- Holds the setting screw of a switch target inside a gripper jaw. The screw must turn with a 2 mm key and then stay put through a million cycles a year.
- Datum: the jaw's underside, which slides on the housing; nothing may stand below it.
- Seat: a round pocket of 10 diameter, 5.5 deep, in hardened steel.
- Screw: M2.5, lying parallel to the underside and 2.5 above it, crossing the middle of the pocket.
- A groove 6 wide and 5 deep runs into the pocket from both sides. Chips shouldn't pass along it.
- Load: only the weight and jolts of a steel screw and collar of a few grams.
- 800 needed a year; grease and oil mist.

The screw needs steady friction and no lock nut, so I let it form its own thread in plastic. Acetal grips evenly, stands oil and turns cleanly from rod.

The nut is a plain disc of 10.1 mm in the 10 mm pocket. That 0.1 mm press holds it without glue, and a 0.15 mm chamfer on the upper edge starts it. Pressed home, it is 5.3 mm high, so its lower face stays 0.2 mm clear of the sliding surface.

A 2.1 mm hole is drilled across it, 2.5 mm above the jaw's underside. The M2.5 thread forms in up to 10 mm of plastic. Below the hole 1.25 mm of material is left, above it 1.95 mm. Because the disc fills the pocket, it also blocks the groove to chips. The hole must line up with the groove when the nut is pressed in, and the screw already in it shows the direction.

CAD program (OpenSCAD, mm):

```openscad
// Cam nut.

$fn = 96;
eps = 0.01;

PRESS_LEAD = 0.15;
CAM_AXIS_H = 2.5;
CAM_NUT_SEAT_D = 10;
CAM_NUT_SEAT_DEPTH = 5.5;
CAM_NUT_D = CAM_NUT_SEAT_D + 0.1;
CAM_NUT_H = 5.3;
CAM_NUT_PILOT = 2.1;

r = CAM_NUT_D / 2;
top = CAM_NUT_SEAT_DEPTH;

module nut() {
    difference() {
        rotate_extrude()
            polygon([
                [0, top - CAM_NUT_H],
                [r, top - CAM_NUT_H],
                [r, top - PRESS_LEAD],
                [r - PRESS_LEAD, top],
                [0, top]
            ]);
        translate([0, 0, CAM_AXIS_H])
            rotate([0, 90, 0])
                cylinder(d = CAM_NUT_PILOT, h = CAM_NUT_D + 2 * eps, center = true);
    }
}

nut();
```
